The brush deck of a ride-on scrubber has motors and hoses on top. This part covers the left half, and the driver steps on it to reach his seat.

Datum: top of the deck plate, deck centre line, rear face of the deck's upright back plate.
- Deck plate: 770 mm forward and 912 mm to the left, with the front corner rounded to 26 mm. A 5 mm rubber skirt runs round the front and left edges, flush with the top.
- Back plate: 188 mm high, with M8 threads 165 mm up, at 520 and 820 mm to the left.
- Two ribs, each 10 mm thick and running fore and aft, at 0 and 440 mm to the left. Their tops are 191.6 mm up. The centre rib is shared with a matching cover on the right.
- Load: 1,000 N from a boot, anywhere on top.
- Splash from below; taken off for service.
- 40 a year.

The cover has to be a step as well as a lid, so its top lies just above the ribs and bears on them under a boot. It is 3 mm S235, laser cut, folded, welded at one corner and painted, and weighs about 25 kg. Smooth paint is slippery under a wet boot, so the whole top is painted with anti-slip grit in the coat. Boots wear the grit down, and the top is recoated when it feels smooth.

Three bends make the front wall, the left wall and a 50 mm lip at the rear. The walls stand on the deck plate, 5 mm inside its edges; only at the rounded front corner does the cover overhang the plate, by up to 4 mm, above the skirt. The left wall runs on to that corner, and the front wall meets it there. If the front wall ended at the 7 mm notch that the bends need in the blank, a 4 mm slot would stay open beside it, below the notch. Splash would get in at both, so the front wall runs 4 mm further, and the seam and the notch are welded shut and ground flush before painting. The lip hangs over the back plate and takes two M8 screws through 9 mm holes, so all the fixing is reached from behind.

The widest span is from the outer rib to the left wall, 459 mm. With the load spread over about 400 mm of sheet, 1,000 × 459 / 4 / 600 mm³ = 190 MPa, under 235. It will flex by up to about 10 mm underfoot.

The inner edge stops 1 mm short of the centre line, which leaves 4 mm of bearing on the shared rib.

The part in OpenSCAD (millimetres):

```openscad
/*
Left deck cover.

x runs to the rear from the middle of the deck plate, 385 mm ahead of the back plate's rear face;
y runs to the right from the deck centre line, z up from the top of the deck plate.
*/

$fn = 96;
eps = 0.01;

SKIN = 3;
PLATE = 10;
DECK_L = 770;
DECK_W = 1824;
DECK_Z = 160;
DECK_TOP = DECK_Z + PLATE;
COVER_H = 195;
COVER_IN = 5;
COVER_SCREWS = [[520, 335], [820, 335]];

side = -1;

front = COVER_IN - DECK_L / 2;
rear = DECK_L / 2 + SKIN;
end = DECK_W / 2 - COVER_IN;
inset = 2 * SKIN + 1;
bend = 2 * SKIN;  // outside radius

// quarter bend around [x, COVER_H - bend], from angle a to angle b
function arc(x, r, a, b, n = $fn / 4) = [
    for (i = [0:n])
        let (t = a + (b - a) * i / n)
        [x + r * cos(t), COVER_H - bend + r * sin(t)]
];

// top with the front wall and the rear flange; the top's paint carries anti-slip grit
module cover() {
    translate([0, side, 0])
        rotate([90, 0, 0])
            linear_extrude(end - inset - 1)
                polygon(concat(
                    [[rear, COVER_H - 50]],
                    arc(rear - bend, bend, 0, 90),
                    arc(front + bend, bend, 90, 180),
                    [[front, 0], [front + SKIN, 0]],
                    arc(front + bend, bend - SKIN, 180, 90),
                    arc(rear - bend, bend - SKIN, 90, 0),
                    [[rear - SKIN, COVER_H - 50]]
                ));
}

// top with the end wall
module end_wall() {
    translate([front + inset, 0, 0])
        rotate([90, 0, 90])
            linear_extrude(rear - front - 2 * inset)
                polygon(concat(
                    [[side, COVER_H]],
                    arc(side * (end - bend), bend, 90, 180),
                    [[side * end, 0], [side * (end - SKIN), 0]],
                    arc(side * (end - bend), bend - SKIN, 180, 90),
                    [[side, COVER_H - SKIN]]
                ));
}

// section of the corner block, t inside the outer skin, with its wall at x = wall
module corner_section(wall, t) {
    inner = wall + t + inset + eps;
    polygon(concat(
        [[wall + t, -t], [inner, -t], [inner, COVER_H - t]],
        arc(wall + bend, bend - t, 90, 180)
    ));
}

module corner_block(t) {
    intersection() {
        rotate([90, 0, 0])
            linear_extrude(end + 1)
                corner_section(front, t);
        translate([front - 1, 0, 0])
            rotate([90, 0, 90])
                linear_extrude(2 * inset)
                    corner_section(side * end, t);
    }
}

// front corner: the walls meet, and weld fills the notch that the bends need in the blank
module corner() {
    difference() {
        corner_block(0);
        corner_block(SKIN);
    }
}

module screw_holes() {
    for (p = COVER_SCREWS)
        translate([0, side * p[0], p[1] - DECK_TOP])
            rotate([0, 90, 0])
                cylinder(d = 9, h = DECK_L);
}

difference() {
    union() {
        cover();
        end_wall();
        corner();
    }
    screw_holes();
}
```
